This front plate closes the gap between a furnace's round chamber flange and its square frame. Positions are from the chamber's axis, seen from the front, in mm.

- Flange: diameter 1370.
- Eight clamp brackets at 22.5° and every 45°, 91 wide, reach radius 798, their open hooks 807. Pin heads stand 2 proud on one side.
- Covers 115 wide, from radius 707 to 825, sit over the clamps.
- Hinge brackets run from x −800 to the flange, 380 to 528 above and below the axis.
- M6 threads in the frame: x ±822 at heights −775, ±548, ±274, 0 and 862; height 862 at x 0, ±274, ±548; height −775 at x 0, ±548. On the flange: radius 730 at 0, 90, 270 and 45°.
- Four 22 mm fittings: (764, −617), (−765, 115), (−745, 713), (−745, −595).
- It goes on from the front, after the clamps.
- Indoors, 12 a year.

Flange, clamps and hinge brackets are already in place when this plate goes on, so its openings must clear them from straight ahead. It is one flat sheet of DC01, 1670 × 1663 × 3, cut by laser, so 12 a year need no tools.

The main hole is 1374 mm across, 2 mm clear of the flange all round. The clamp openings run outward from it, because the brackets stand on the flange. They are 97 mm wide, which leaves 3 mm beside the brackets and 1 mm beside the pin heads, and they end at radius 812, past the open hooks. The covers therefore lap the sheet by 9 mm at the sides and 13 mm at the outer end, where they are welded. The hinge openings have 2 mm of clearance.

Four of the 26 screws hold four of the eight tongues between the clamps to the flange; the other four are held only by the screws in the frame: those at 180 and 315° are whole, and those at 135 and 225° are split in two by the hinge openings. Sheet and covers are powder coated together after welding.

The model, in FreeCAD:

```python
"""Fascia. x = 0 is the chamber's axis, which lies at z = 1525; the sheet's back is on y = 0, and its front looks to -y."""

import math
import FreeCAD as App
import Part
from FreeCAD import Vector

FASCIA_HALF, FASCIA_Z, FASCIA_T, FASCIA_PITCH, FASCIA_EDGE = 835, (737, 2400), 3, 274, 13
TAB_ANGLES, TAB_R = (0, 45, 90, 270), 730  # the fascia's screws round the flange
HOSE_X, HOSE_Z = -745, (2238, 930)
CLAMP_SWITCH = (764, 908)
GUARD_R = (707, 825)
AXIS_Z = 1525
FLANGE_R = 685
HINGE_X = -750
HINGE_Z = (380, 528)
HINGE_W = 100
CLAMP_ANGLES = [22.5 + 45 * k for k in range(8)]
HOOK_W = 50
LINK_T = 10
CHEEK_T = 10
SIDE_PLAY = 0.25
CHEEK_IN = HOOK_W / 2 + LINK_T + 2 * SIDE_PLAY
CHEEK_OUT = CHEEK_IN + CHEEK_T
AIR_GLAND = (-765, 1640)
BUTTON_HOLE = 22.3


def polar(r, angle):
    return r * math.cos(math.radians(angle)), r * math.sin(math.radians(angle))


def hole(x, z, r):
    """A round cutter through the fascia."""
    return Part.makeCylinder(r, FASCIA_T + 2, Vector(x, 1, z), Vector(0, -1, 0))


def window(x, z, length, height):
    """A rectangular cutter through the fascia, from x on, centred on z."""
    return Part.makeBox(length, FASCIA_T + 2, height, Vector(x, -FASCIA_T - 1, z - height / 2))


FASCIA_X = 3 * FASCIA_PITCH
FASCIA_LOW, FASCIA_HIGH = FASCIA_Z[0] + FASCIA_EDGE, FASCIA_Z[1] - FASCIA_EDGE
FASCIA_SIDE = [FASCIA_LOW, *(AXIS_Z + k * FASCIA_PITCH for k in range(-2, 3)), FASCIA_HIGH]
FASCIA_TOP, FASCIA_BOTTOM = [k * FASCIA_PITCH for k in range(-2, 3)], [k * FASCIA_PITCH for k in (-2, 0, 2)]
FASCIA_SCREWS = [(s * FASCIA_X, z) for s in (-1, 1) for z in FASCIA_SIDE] + [(x, FASCIA_HIGH) for x in FASCIA_TOP] + [(x, FASCIA_LOW) for x in FASCIA_BOTTOM]
TAB_SCREWS = [(x, AXIS_Z + z) for x, z in (polar(TAB_R, a) for a in TAB_ANGLES)]

fascia = Part.makeBox(2 * FASCIA_HALF, FASCIA_T, FASCIA_Z[1] - FASCIA_Z[0], Vector(-FASCIA_HALF, -FASCIA_T, FASCIA_Z[0]))
corners = [e for e in fascia.Edges if e.BoundBox.XLength < 0.01 and e.BoundBox.ZLength < 0.01]
fascia = fascia.makeFillet(4, corners)

centre, axis = Vector(0, 0, AXIS_Z), Vector(0, -1, 0)
opening = hole(0, AXIS_Z, FLANGE_R + 2)
opening.rotate(centre, axis, CLAMP_ANGLES[0])  # keeps the cylinder's seam inside a clamp's slot
cutters = [opening]

slot = 2 * (GUARD_R[1] - 13 - FLANGE_R)
for angle in CLAMP_ANGLES:
    clamp = window(FLANGE_R - slot / 2, AXIS_Z, slot, 2 * CHEEK_OUT + 6)
    clamp.rotate(centre, axis, angle)
    cutters.append(clamp)

for s in (-1, 1):
    cutters.append(window(HINGE_X - HINGE_W / 2 - 2, AXIS_Z + s * sum(HINGE_Z) / 2, 400, HINGE_Z[1] - HINGE_Z[0] + 4))

cutters += [hole(x, z, 3.5) for x, z in FASCIA_SCREWS + TAB_SCREWS]
cutters += [hole(x, z, BUTTON_HOLE / 2) for x, z in [CLAMP_SWITCH, AIR_GLAND] + [(HOSE_X, z) for z in HOSE_Z]]

result = fascia.cut(cutters).removeSplitter()
Part.show(result)
```
